Bottles stand upright in a wire basket and are put in from the front. Something must keep them from toppling out at the sides and rear. Measure from the middle of the shaft in which the basket travels.

- The shaft is 224 x 250 mm with 24 mm corners. Follow its wall closely enough that no finger fits between, but never touch it.
- Four upright 5 mm wires, at 101.5 mm to each side and 50 mm to front and rear, can carry it on their outer sides, about 87 mm above the basket's floor.
- The front must stay open for bottles 200 mm tall. They are 62 mm wide and stand in two rows, with their middles 60 mm to front and rear.
- When the robot stops in reverse at 1.6 m/s², 7 kg of bottles push to the rear with 11 N.
- Cold and wet; wiped by hand. 10 a year.

The front must be open, so the rail is a flat U that starts 50 mm ahead of the front uprights and runs round the rear. One stainless 304 wire makes it, with two bends and four welds.

The rear span is 212 mm between the sides. With 11 N at its middle and no help from the corners, the moment is 11 × 212/4 = 583 N mm, or 93 MPa in 4 mm wire. A 3 mm wire would see 220 MPa, above the yield of soft 304.

The side runs touch the outer faces of the uprights, which puts the rail's outside about 108 mm from the middle, 4 mm from the wall. The rear run keeps the same 4 mm. To hold that gap round the corners too, the bends have an 18 mm centreline radius: 20 mm outside, against the shaft's 24. The ends run well past the front uprights, so each weld lies on a full length of wire.

The welds alone need only 6 mm past the uprights. But such ends reach 56 mm ahead of the middle, 4 mm short of the front bottles' middles, so a bottle that has slid forward can topple out past them at the side. Each end therefore runs 50 mm past its upright, to 100 mm ahead of the middle, which still lies along the straight part of the wall. There 11 N at the tip gives 11 × 50 = 550 N mm, or 88 MPa. Cut square, the ends would be sharp where hands load bottles and wipe, so their edges are rounded by 1 mm.

The part in CadQuery (millimetres):

```python
"""Guard rail. Open at the front, -y, where the bottles go in. The origin is the middle of the shaft, at the height of the wire's centreline."""

import cadquery as cq

SIDES = (1, -1)


def four(dx, dy, x=0, y=0):
    """The corners of a rectangle, dx and dy each way from (x, y)."""
    return [(x + i * dx, y + j * dy) for j in (-1, 1) for i in SIDES]


BASKET_SCREWS = four(84, 50)
BASKET_X = 101.5
BASKET_Y = 115
STIRRUP_Y = BASKET_SCREWS[-1][1]
STIRRUP_D = 5
FLOOR_WIRE_D = 4
HOOP_D = 4
HOOP_BEND = 18  # the rail follows the shaft at 4, too close for a finger
SET_DOWN = 0.08  # of a resistance weld
RAIL_REACH = 50  # past the front uprights, to hold a front bottle that has slid forward

HOOP_X, HOOP_Y = BASKET_X + (STIRRUP_D + HOOP_D) / 2 - SET_DOWN, BASKET_Y + (FLOOR_WIRE_D + HOOP_D) / 2

path = (
    cq.Workplane("XY")
    .moveTo(-HOOP_X, -STIRRUP_Y - RAIL_REACH)
    .lineTo(-HOOP_X, HOOP_Y - HOOP_BEND)
    .tangentArcPoint((HOOP_BEND, HOOP_BEND))
    .lineTo(HOOP_X - HOOP_BEND, HOOP_Y)
    .tangentArcPoint((HOOP_BEND, -HOOP_BEND))
    .lineTo(HOOP_X, -STIRRUP_Y - RAIL_REACH)
)

rail = (
    cq.Workplane("XZ", origin=(-HOOP_X, -STIRRUP_Y - RAIL_REACH, 0))
    .circle(HOOP_D / 2)
    .sweep(path)
    .edges("<Y")
    .fillet(1)  # the cut ends, where hands reach in
)

result = rail
```
